When a large stamping die closes, a heel of its upper half enters a guide on each side of the lower half, which takes the side thrust. Design that guide.

- It stands at the edge of a 100 mm base plate and opens outward. The plate may be pocketed. Under the opening it is notched, 78 mm deep and 190 mm long, for the heel.
- It holds bought wear plates 20 mm thick and 125 mm high: two facing side plates 48 mm wide, with 176 mm between them, and a back plate 150 mm wide, whose face lies 71 mm inside the plate's edge. They reach from 23 mm below the deck to 102 mm above it, and take M10 screws, with 9 mm of metal under the heads: two in each side plate, 64 mm apart on its upright centre line, and four in the back plate, 90 mm apart across and 64 mm apart in height, about its middle.
- Thrust: assume 60 kN, a tenth of the 600 kN draw, even at the top edge.
- Room on the deck: 170 mm inward, 400 mm along the edge.
- Two a year; greasy surroundings.

Thrust comes from three sides, so the block is a U in one piece, milled from C45. It measures 356 x 134 x 137 mm. The gap is 216 mm wide, which is 176 mm plus two wear plates.

The block sits 35 mm deep in the base plate, so the pocket's walls take the thrust and the screws only hold it down. Its rear corners are bevelled by 10 mm to clear the pocket's radii. Four M20 screws and two 20 mm dowels fix it.

The cheeks are 70 mm thick. With 60 kN at the top, their weakest section is at the lower wear-plate screw: 60,000 x 94.5 / (80 x 70² / 6) = 87 MPa, even without help from the back wall. The back wall is 43 mm thick, and without help from the cheeks comes to a little more at its own lower screws: 60,000 x 94.5 / (196 x 43² / 6) = 94 MPa.

The gap's inner corners have a radius of 25 mm. That leaves 166 mm of flat for the 150 mm back plate. Threads for the side plates are drilled and tapped from outside, since the opposite cheek blocks the way from within.

The model, in CadQuery:

```python
"""Heel block. Its origin lies on the open side, which is flush with the base plate's edge, and on the pocket's floor, 35 mm below the deck."""

import cadquery as cq

# pitch, clear, bore
METRIC = {10: (1.5, 11, 18), 20: (2.5, 22, 33)}
TAP_DRILL = {10: 8.5, 20: 17.5}
EDGE_BEVEL = 1
SIDES = (1, -1)


def along(*ys, x=0):
    return [(x, y) for y in ys]


def corners(xs, y):
    return [(x, side * y) for x in xs for side in SIDES]


WITNESS_W, WITNESS_REACH, WITNESS_DEPTH, WITNESS_R = 3, 36, 0.5, 1.25
HEEL_L = 356
HEEL_W = 134
HEEL_H = 137
HEEL_GAP = 216
HEEL_GAP_DEPTH = 91
HEEL_GAP_R = 25
HEEL_BACK_BEVEL, HEEL_FRONT_BEVEL, HEEL_CHEEK, HEEL_SIDE_THREAD = 10, 3, (HEEL_L - HEEL_GAP) / 2, 22
HEEL_SIZE, HEEL_SEAT = 20, 100
HEEL_SCREWS = corners([-55], 146) + corners([-112], 87)
HEEL_DOWEL, HEEL_DOWELS = 20, corners([-108], 143)
HEEL_PLATE_H = 125
HEEL_SIDE_W = 48
HEEL_SIDE_SIZE, HEEL_SIDE_SCREWS = 10, along(-32, 32)
HEEL_BACK_SIZE, HEEL_BACK_LENGTH, HEEL_BACK_SEAT = 10, 25, 9
HEEL_BACK_SCREWS = corners([-45, 45], 32)

HEEL_PLATE_Z = HEEL_H - HEEL_PLATE_H / 2


def witness(x, y, u, v, reach=WITNESS_REACH):
    """The groove that runs from a screw in the direction (u, v)."""
    return x + u * reach / 2, y + v * reach / 2, reach if u else WITNESS_W, reach if v else WITNESS_W


HEEL_WITNESSES = [witness(x, y, -1, 0) for x, y in HEEL_SCREWS[:2]] + [witness(x, y, 0, -1) for x, y in HEEL_SCREWS[2:]]


def thread_room(plane, points, size, engaged):
    """Threaded two pitches deeper than the screw goes, drilled three pitches deeper again."""
    pitch = METRIC[size][0]
    return (
        plane.pushPoints(points).circle(size / 2).extrude(-(engaged + 2 * pitch))
        .pushPoints(points).circle(TAP_DRILL[size] / 2).extrude(-(engaged + 5 * pitch))
    )


gap = (
    cq.Workplane("XY")
    .box(2 * HEEL_GAP_DEPTH, HEEL_GAP, HEEL_H, centered=(True, True, False))
    .edges("|Z").fillet(HEEL_GAP_R)
)
heel = (
    cq.Workplane("XY", origin=(-HEEL_W, 0, 0))
    .box(HEEL_W, HEEL_L, HEEL_H, centered=(False, True, False))
    .edges("|Z and <X").chamfer(HEEL_BACK_BEVEL)
    .edges("|Z and >X").chamfer(HEEL_FRONT_BEVEL)
    .cut(gap)
    .faces(">Z").edges().chamfer(EDGE_BEVEL)
)

# counterbored screw holes and reamed dowel holes
_, clear, bore = METRIC[HEEL_SIZE]
heel = (
    heel.faces(">Z").workplane(origin=(0, 0, HEEL_H))
    .pushPoints(HEEL_SCREWS).cboreHole(clear, bore, HEEL_H - HEEL_SEAT)
    .pushPoints(HEEL_DOWELS).hole(HEEL_DOWEL)
)

for x, y, w, l in HEEL_WITNESSES:
    groove = (
        cq.Workplane("XY", origin=(x, y, HEEL_H - WITNESS_DEPTH))
        .box(w, l, WITNESS_DEPTH, centered=(True, True, False))
        .edges("|Z").fillet(WITNESS_R)
    )
    heel = heel.cut(groove)

back_plane = cq.Workplane("YZ", origin=(-HEEL_GAP_DEPTH, 0, HEEL_PLATE_Z))
heel = heel.cut(thread_room(back_plane, HEEL_BACK_SCREWS, HEEL_BACK_SIZE, HEEL_BACK_LENGTH - HEEL_BACK_SEAT))

# the side plates' threads are tapped through from outside
_, side_clear, _ = METRIC[HEEL_SIDE_SIZE]
side_holes = (
    cq.Workplane("XZ", origin=(-HEEL_SIDE_W / 2 - 1, HEEL_L / 2, HEEL_PLATE_Z))
    .pushPoints(HEEL_SIDE_SCREWS).circle(HEEL_SIDE_SIZE / 2).extrude(HEEL_CHEEK)
    .pushPoints(HEEL_SIDE_SCREWS).circle(side_clear / 2).extrude(HEEL_CHEEK - HEEL_SIDE_THREAD)
)

result = heel.cut(side_holes).cut(side_holes.mirror("XZ"))
```
